Under a guided lift table, this part holds on to the end of a piston rod.

- The rod ends in a collar, 20 mm in diameter and 4 mm thick, on a 17 mm neck. The collar's top pushes on the table itself; this part only pulls the table down, with 633 N at most.
- The collar must slide in from one side (+y) while the table is held above it, and come to rest on the lift axis.
- It may stand 0.4 mm off centre, and must never be clamped.
- The table has a pocket 4.5 mm deep and 40.2 mm wide, from y = −14.1 to well past +y, with 5 mm corner radii. Two 5.5 mm holes at x = ±14, y = 0 take M5 × 20 screws from above, which reach 8.5 mm below the pocket's floor.

Yearly need: 400.

A T-slot open to +y lets the collar in sideways and holds it downward. The upper slot is 21 mm wide and 4.2 mm deep, the lower one 18 mm wide, so the collar and neck float 0.5 mm to each side and 0.2 mm in height. The slot's closed end is round about the lift axis, where the collar comes to rest.

The outside, 40 × 28 mm with 5 mm corners, fits the pocket with 0.2 mm of play, and the pocket squares the part instead of its screws. Toward +y the pocket is open, and the screws' holes let the part shift 0.25 mm that way, which would leave the collar only 0.25 mm of float toward −y, short of the 0.4 mm it needs. So the part must be held against the pocket's wall at y = −14.1 while its screws are tightened. At 8 mm thick it leaves a 3.8 mm lip under the collar and a useful length of M5 thread. Beside the upper slot only 1 mm of metal is left next to each thread, one reason for choosing C45 over aluminium; wear on the lip is the other. It is milled from flat bar in two set-ups and blackened, which hardly changes the fits.

The model, in FreeCAD:

```python
"""Coupling flange."""

import FreeCAD as App
import Part
from FreeCAD import Vector

COLLAR_D = 20
COLLAR_T = 4
COUPLING_D = 17
SIDE_FLOAT, END_PLAY = 0.5, 0.2
KEEPER_L, KEEPER_W, KEEPER_T, KEEPER_R = 40, 28, 8, 5  # the coupling flange
KEEPER_SCREW = 5
KEEPER_SCREW_X = 14
KEEPER_SCREWS = [(KEEPER_SCREW_X, 0), (-KEEPER_SCREW_X, 0)]

flange = Part.makeBox(KEEPER_L, KEEPER_W, KEEPER_T, Vector(-KEEPER_L / 2, -KEEPER_W / 2, -KEEPER_T))
corners = [e for e in flange.Edges if abs(e.BoundBox.ZLength - KEEPER_T) < 0.01]
flange = flange.makeFillet(KEEPER_R, corners)

for width, depth in ((COLLAR_D, COLLAR_T + END_PLAY), (COUPLING_D, KEEPER_T)):  # the T-slot
    r = width / 2 + SIDE_FLOAT
    end = Part.Arc(Vector(-r, 0, 0), Vector(0, -r, 0), Vector(r, 0, 0)).toShape()
    sides = Part.makePolygon([
        Vector(r, 0, 0),
        Vector(r, KEEPER_W, 0),  # runs out past the edge of the flange
        Vector(-r, KEEPER_W, 0),
        Vector(-r, 0, 0),
    ])
    profile = Part.Face(Part.Wire([end] + sides.Edges))
    flange = flange.cut(profile.extrude(Vector(0, 0, -depth)))

for x, y in KEEPER_SCREWS:
    flange = flange.cut(Part.makeCylinder(KEEPER_SCREW / 2, KEEPER_T, Vector(x, y, -KEEPER_T)))

result = flange.removeSplitter()
Part.show(result)
```
